An operator steers and walks our wrapping vehicle by a tiller. You have its lower, upright section; 150 a year.

Heights are from the floor. The leg stands in a folded steel foot, a channel 80 mm wide inside, open to the rear, whose upper edge is at 269. A cross bar in the foot has its top at 141, so start above 150. The leg's front lies against the channel's front wall. At 658 its centreline, 20 mm behind that wall, meets the neck. The neck is an 80 × 40 mm rectangular tube that leans 30° to the rear.

A 5 mm lead climbs from the foot to the buttons and must be protected. Expect 300 N of push or pull at the grips, 1,020 high. The tiller is sprung upright, so weight counts.

A hollow section does both jobs: it is stiff for its weight and hides the lead. I match the neck with 80 × 40 tube, which also fills the foot's 80 mm channel.

The largest moment is at the foot's upper edge: 300 N × 751 mm = 225 N m. With a 2 mm wall the tube's section modulus about its weak axis is 6,290 mm³, so it carries 36 MPa. The leg weighs about 1.7 kg.

The lower end is square and sits at 170, clear of the cross bar and open for the lead. That leaves 99 mm inside the foot to weld. The upper end is mitred at 15°, half the neck's lean, so two equal tubes meet edge to edge.

One saw cut at an angle and one straight make the part from S235 stock. It is powder coated after welding.

The part in FreeCAD (millimetres):

```python
"""Tiller leg.

z = 0 is its lower end, 170 above the floor; x runs to the rear from its centreline, y to the right.
"""

import math
import FreeCAD as App
import Part
from FreeCAD import Vector

TILLER_DEEP = 40
TILLER_WIDE = 80
TILLER_WALL = 2
TILLER_LOW = 170
KNEE_Z = 658
TILLER_LEAN = 30
TUBE_R = 5  # corners of the hollow sections


def tan(angle):
    return math.tan(math.radians(angle))


def centred(w, h, r, z, length):
    """A bar along z from the given level, with its long edges rounded."""
    bar = Part.makeBox(w, h, length, Vector(-w / 2, -h / 2, z))
    return bar.makeFillet(r, [e for e in bar.Edges if e.BoundBox.ZLength > length / 2])


def box_tube(w, h, wall, length, start=0, end=0):
    """A sawn hollow section along z, with its ends mitred across w."""
    tube = centred(w, h, TUBE_R, -w, length + 2 * w)
    tube = tube.cut(centred(w - 2 * wall, h - 2 * wall, TUBE_R - wall, -w, length + 2 * w))
    points = [(-w, -w * tan(start)), (w, w * tan(start)), (w, length + w * tan(end)), (-w, length - w * tan(end))]
    side = Part.makePolygon([Vector(x, -h, z) for x, z in points + points[:1]])
    return tube.common(Part.Face(side).extrude(Vector(0, 2 * h, 0)))


leg = box_tube(TILLER_DEEP, TILLER_WIDE, TILLER_WALL, KNEE_Z - TILLER_LOW, end=-TILLER_LEAN / 2)

result = leg
Part.show(result)
```
